Two horizontal members lie behind the backrest of an excavator's seat. They keep a lever-working robot from being pulled forward, and the upper one also carries its control box. Both are to be the same. Positions are from the member's middle.
- Round arms, 19 mm in diameter, come past the backrest's sides and meet the front face at ±259 mm.
- The box hangs on M6 screws at ±130 mm, at mid-height. They come from behind and reach 14 mm into the member.
- On the upper one, 15.9 mm square uprights stand on the top and hang from the underside at ±201 mm.
- The backrest may bear on the middle alone, with 640 N.
- The box weighs about 11 kg.
- Wet cab, strong vibration. 40 pieces a year.

Solid flat bar does this job with two saw cuts and two threads. I take 6061-T6, 25.4 mm high and 15.9 mm deep, so the arms and the square uprights can be welded to it.

The height leaves a ledge of 3 mm above and below each arm for its weld. The depth equals that of the uprights, so all faces lie flush for the box, and it holds the 14 mm of M6 thread without the screw's tip reaching the backrest.

The worst case is a backrest that touches only in the middle. Over 518 mm between the arms, 640 N gives 640 × 518 / 4 = 83 N m. On 25.4 × 15.9² / 6 = 1067 mm³ that is 78 MPa, far from any weld. The length of 548 mm carries the bar 5 mm past the outer side of each arm.

CAD program (build123d, mm):

```python
"""Back bar."""

import math
from build123d import *

Y = Vector(0, 1, 0)
SIDES = (1, -1)  # the driver's left, then the driver's right
DRILL_POINT = 140
BAR = 25.4
BAR_HALF = 244
BAR_H = (397, 126)
END_L = 30
BACK_BAR_HALF = BAR_HALF + END_L
CARRIER = 15.875
CARRIER_H = 481
BOX_MID = 510
BOX_SCREWS = [(s * 130, h - BOX_MID) for s in SIDES for h in (BAR_H[0], CARRIER_H)]


def facing(at, along, across=None):
    """A place at a point, with its z along a direction."""
    return Plane(at, x_dir=across, z_dir=along).location


def hole(at, along, d, depth, lead=0, point=False):
    """Cuts a round hole from a face: lead is the chamfer at its mouth, point leaves the drill's cone."""
    r = d / 2
    mouth = [(r + lead, 0), (r, lead)] if lead else [(r, 0)]
    tip = depth + (r / math.tan(math.radians(DRILL_POINT / 2)) if point else 0)
    half = Face(Wire.make_polygon([(a, 0, b) for a, b in [(0, 0), *mouth, (r, depth), (0, tip)]]))
    add(facing(at, along) * Solid.revolve(half, 360, Axis.Z), mode=Mode.SUBTRACT)


def through(at, along, d, length=80):
    """Cuts a round hole both ways from a point."""
    hole(Vector(at) - along * length / 2, along, d, length)


with BuildPart() as bar:
    Box(2 * BACK_BAR_HALF, CARRIER, BAR)
    for s in SIDES:
        through((s * BOX_SCREWS[0][0], 0, 0), Y, 6)

result = bar.part
```
